- Lets a spotlight's lamp carriage slide 84 mm in its housing by hand, hot or cold, without grease.
- Datum: the floor of a notch in the carriage plate's edge; outward is positive.
- Carriage plate: 2 mm steel. The notch is 33 mm long and 1.5 mm deep.
- Track: an aluminium channel 5.6 mm high inside, centred on the plate, from −1.5 to +3.5.
- Inward of the track there is free room above and below the plate as far as −8.
- Load: four guides, two on each edge with their middles 78 mm apart, carry 9 N of carriage, plus side force from a hand lever that pushes 53 mm off-centre.
- Temperature up to about 200 °C.
- It must go on by hand and stay on while the carriage is fitted.
- 6,000 a year, four per spotlight.

Dry sliding at 200 °C points to PTFE, which stands about 260 °C and runs at a friction near 0.15. One constant section can be sawn from profile, so no mould is needed.

The section is a small C. Its jaws reach 5 mm over the plate, and its slot is 1.95 mm for a 2 mm plate, so it pinches and stays on during assembly. The notch then carries the push: the guide is 32 mm long in 33 mm.

Outside it is 5 mm high, which leaves 0.6 mm in the track. Heating by 180 °C takes only 5 × 0.00012 × 180 = 0.11 mm of that. The back is 3 mm thick and stops 0.5 mm short of the track's floor. Corners of 0.8 mm along its length keep it clear of the track's inside corners; its ends are square. The 78 mm between the guides on each edge keeps the carriage straight: at a friction of 0.15 a straight push would jam it only from 78 / (2 × 0.15) = 260 mm off-centre, and the lever pushes at 53 mm.

The part in CadQuery (millimetres):

```python
"""Sled guide."""

import cadquery as cq

SLED_T = 2
GUIDE_L = 32
GUIDE_H = 5
GUIDE_BACK = 3
GUIDE_JAW = 5
GUIDE_PINCH = 0.05

guide = (
    cq.Workplane("XY")
    .center((GUIDE_BACK - GUIDE_JAW) / 2, 0)
    .box(GUIDE_BACK + GUIDE_JAW, GUIDE_H, GUIDE_L)
    .edges("|Z")
    .fillet(0.8)
)
slot = (
    cq.Workplane("XY")
    .center(-GUIDE_JAW / 2, 0)
    .box(GUIDE_JAW, SLED_T - GUIDE_PINCH, GUIDE_L)
)

result = guide.cut(slot)
```
